Technicians pull a 7.3 kg fan tray out of a switch by two of these, so 6,000 are needed each year. Each is fixed from behind by two M4 × 12 screws, 122 mm apart, through a panel and a backing plate 3.8 mm thick together.

It must take a 250 N pull straight out from the panel and leave room for fingers 25 mm deep and 90 mm wide. It may project 43 mm and be 147 mm long. Keep it within 20 mm wide, because air outlets lie on both sides. It is gripped with bare hands in warm exhaust air, up to 55 °C.

At 6,000 a year a die pays, so I cast it in aluminium A380 and powder coat it silver. The handle is 136 long, 18 wide and 38 proud. The opening is 30.5 deep and narrows from 115 mm at the feet to 102 under the bar, so the core draws out toward the feet without slides. The sides have 1° of draft.

The bar is 7.5 thick and about 17 wide. Taken as simply supported, it sees 250 × 107 / 4 = 6,700 N·mm, or about 45 MPa, against a yield of roughly 160. Its finger edges are rounded to 1.5 mm.

The legs lean in by 18° and are 6.7 mm thick, widening to 10.5 at the feet. Small pockets core out the feet beside the screws. The screws reach 12 − 3.8 = 8.2 mm into the casting, two diameters, so the M4 thread is 10 deep in an 11.5 mm hole.

The part in FreeCAD (millimetres):

```python
"""Handle."""

import FreeCAD as App
import Part
from FreeCAD import Vector
import math

M4 = 4
HANDLE_L = 136
HANDLE_W = 18
HANDLE_H = 38
HANDLE_BAR, HANDLE_FOOT, HANDLE_LEAN, HANDLE_R, HANDLE_INNER_R, HANDLE_EDGE_R = 7.5, 10.5, 18, 9, 4, 0.8
HANDLE_LEG, HANDLE_KNEE, HANDLE_DRAFT = 7, 12.5, 1
HANDLE_SPAN, HANDLE_DRILL, HANDLE_TAP, TAP_DRILL = 122, 11.5, 10, 3.3
FINGER_R, FOOT_CORE_DEPTH = 1.5, 9.5

SCREWS = [(-HANDLE_SPAN / 2, 0), (HANDLE_SPAN / 2, 0)]


def trapezoid(width, height, lean):
    """Corners of a trapezoid standing on the x axis, its sides leaning in by an angle."""
    bottom = width / 2
    top = bottom - height * math.tan(math.radians(lean))
    return [(-bottom, 0), (bottom, 0), (top, height), (-top, height)]


def prism(corners, reach):
    """A polygon extruded by the vector reach to both sides."""
    face = Part.Face(Part.makePolygon(corners + corners[:1]))
    return face.translated(-reach).extrude(reach * 2)


def fillet(shape, radius, wanted):
    """Round the edges whose centre is wanted."""
    return shape.makeFillet(radius, [e for e in shape.Edges if wanted(e.CenterOfMass)])


def handle_blank():
    """The handle's outside, with the opening still filled; its feet stand on z = 0."""
    side = prism(
        [Vector(x, 0, z) for x, z in trapezoid(HANDLE_L, HANDLE_H, HANDLE_LEAN)],
        Vector(0, HANDLE_W, 0),
    )
    side = fillet(side, HANDLE_R, lambda c: abs(c.y) < 1 and c.z > HANDLE_H - 0.1)
    section = prism(
        [Vector(0, y, z) for y, z in trapezoid(HANDLE_W, HANDLE_H + 1, HANDLE_DRAFT)],
        Vector(HANDLE_L, 0, 0),
    )
    return fillet(side.common(section), HANDLE_EDGE_R, lambda c: c.z > 1 and abs(c.y) > 1)


def handle_opening():
    under = HANDLE_H - HANDLE_BAR
    lean = math.tan(math.radians(HANDLE_LEAN))
    knee, top = ((HANDLE_L / 2 - HANDLE_LEG - z * lean, z) for z in (HANDLE_KNEE, under))
    side = [(HANDLE_L / 2 - HANDLE_FOOT, 0), knee, top]
    outline = side + [(-x, z) for x, z in reversed(side)]
    opening = prism([Vector(x, 0, z) for x, z in outline], Vector(0, HANDLE_W, 0))
    opening = fillet(
        opening, 4 * HANDLE_INNER_R, lambda c: abs(c.y) < 1 and abs(c.z - HANDLE_KNEE) < 0.1
    )
    return fillet(opening, HANDLE_INNER_R, lambda c: abs(c.y) < 1 and c.z > under - 0.1)


def is_finger_edge(c):
    """The rim of the opening on the front and back faces."""
    return (
        abs(c.x) < HANDLE_L / 2 - HANDLE_FOOT + 0.1
        and abs(c.y) > 1
        and 1 < c.z < HANDLE_H - HANDLE_BAR + 0.1
    )


def slot(length, width, z):
    """Outline of a slot along x, centred on the z axis."""
    r = width / 2
    x = length / 2 - r
    return Part.Wire([
        Part.LineSegment(Vector(-x, -r, z), Vector(x, -r, z)).toShape(),
        Part.Arc(Vector(x, -r, z), Vector(x + r, 0, z), Vector(x, r, z)).toShape(),
        Part.LineSegment(Vector(x, r, z), Vector(-x, r, z)).toShape(),
        Part.Arc(Vector(-x, r, z), Vector(-x - r, 0, z), Vector(-x, -r, z)).toShape(),
    ])


def handle_casting():
    casting = fillet(handle_blank().cut(handle_opening()), FINGER_R, is_finger_edge)
    # pockets in the feet
    narrowing = 2 * FOOT_CORE_DEPTH * math.tan(math.radians(3.2))
    core = Part.makeLoft(
        [slot(4.5, 3.4, 0), slot(4.5 - narrowing, 3.4 - narrowing, FOOT_CORE_DEPTH)], True, True
    )
    core = fillet(core, 0.8, lambda c: c.z > FOOT_CORE_DEPTH - 0.1)
    for x in (-(HANDLE_SPAN + 1) / 2, (HANDLE_SPAN + 1) / 2):
        for y in (-11.5 / 2, 11.5 / 2):
            casting = casting.cut(core.translated(Vector(x, y, 0)))
    return casting


result = handle_casting()
for x, y in SCREWS:
    result = result.cut(Part.makeCylinder(M4 / 2, HANDLE_TAP, Vector(x, y, 0)))
    result = result.cut(Part.makeCylinder(TAP_DRILL / 2, HANDLE_DRILL, Vector(x, y, 0)))

Part.show(result)
```
